- Keeps brittle magnets on a motor's rotor, and holds any chips if one cracks.
- Along the shaft, from the magnets' front end: two bonded ring magnets, 23.5 mm across, fill z 0 to 47 and weigh 52 g together. Their mean radius is 10.65 mm.
- At each end follows a brass ring, also 23.5 mm across and 2.5 mm long.
- The stator's bore is 24.9 mm. At least 0.4 mm of running gap must stay all round.
- The magnets' flux has to cross this part to reach the stator.
- 3,000 rpm; 12,000 a year.

Only 0.7 mm lies between magnet and stator, and 0.4 mm of it must stay open. A thin drawn tube fits: 24 mm outside with a 0.2 mm wall. It leaves 0.05 mm for adhesive under it and 0.45 mm of running gap.

Strength is no issue. At 3,000 rpm the magnets pull outwards with 0.052 kg × 314² × 0.01065 m = 55 N in all, and the hoop stress is 55 / (2π × 0.2 × 47) = 0.9 MPa.

The steel must not be magnetic, or it would lead flux from pole to pole past the stator; hence 304. Cold drawing makes even 304 slightly magnetic, so the tube is ordered annealed after its last draw.

The tube is cut 49.5 mm long, so that it laps 1.25 mm over each brass ring and closes the magnets' ends.

The model, in FreeCAD:

```python
"""Magnet sleeve. z = 0 is its own front end, 1.25 mm in front of the magnets' front end."""

import FreeCAD as App
import Part
from FreeCAD import Vector

STACK_L = 50
SHEET = 0.5
END_SHEETS = 3
CORE_L = STACK_L - 2 * END_SHEETS * SHEET
SLEEVE_D, SLEEVE_WALL, RING_L = 24, 0.2, 2.5
outside = SLEEVE_D
bore = SLEEVE_D - 2 * SLEEVE_WALL
length = CORE_L + RING_L

result = Part.makeCylinder(outside / 2, length).cut(Part.makeCylinder(bore / 2, length))
Part.show(result)
```
